- Keeps apart the outer rings of two taper roller bearings in a robot's rod joint.
- Both rings sit in one 68 mm bore, 34 mm apart, back to back. At those faces the rings are open to about 56 mm, with 1 mm outer corners.
- A shim ring, nominally 0.5 mm, shares the gap and is picked at assembly.
- A 40 mm pin turns through the middle, and new grease must pass along it.
- A screwed cap squeezes the stack with up to 31 kN.
- Two per robot, so 800 a year.

A small error in length does no harm, since the shim is picked to suit it, but the ends have to be parallel, or they tilt a bearing ring. A piece of C45 tube, turned, parted off and then faced to 33.5 mm, gives that; the shim makes up the rest of the 34 mm.

Outside it measures 67.9 mm, so it slides into the bore by hand yet stays in line with the rings. The bore is 58 mm, just wider than the rings' own openings. It therefore bears on solid ring, and leaves a wide path for grease round the pin.

The wall is about 5 mm. Under 31 kN its 980 mm² carry 32 MPa, so it hardly shortens and the preload stays as set. It is blackened against rust in store.

The part in CadQuery (millimetres):

```python
"""Long spacer."""

import cadquery as cq

LEAD = 1  # lead-in chamfer
SHIM = 0.5  # DIN 988 shim rings, picked at assembly, set the preload of each pair of taper roller bearings
BEARING_OD, BEARING_WIDE = 68, 19  # 32008, the catalogue's sizes
LONG_BOSS = 100
SEAL_LAND = 12
PIN_HEADROOM = 16

# A pin ends short of its outer cone by the shim that sets their preload.
pin_end = LONG_BOSS - PIN_HEADROOM - SHIM

# Lies between the cups, with a shim that is picked 0.1 thicker than the room left.
length = pin_end - SEAL_LAND - 2 * BEARING_WIDE

result = (
    cq.Workplane("XY")
    .circle((BEARING_OD - 0.1) / 2)
    .circle((BEARING_OD - 10) / 2)
    .extrude(length)
    .faces("<Z or >Z")
    .edges()
    .chamfer(LEAD / 2)
)
```
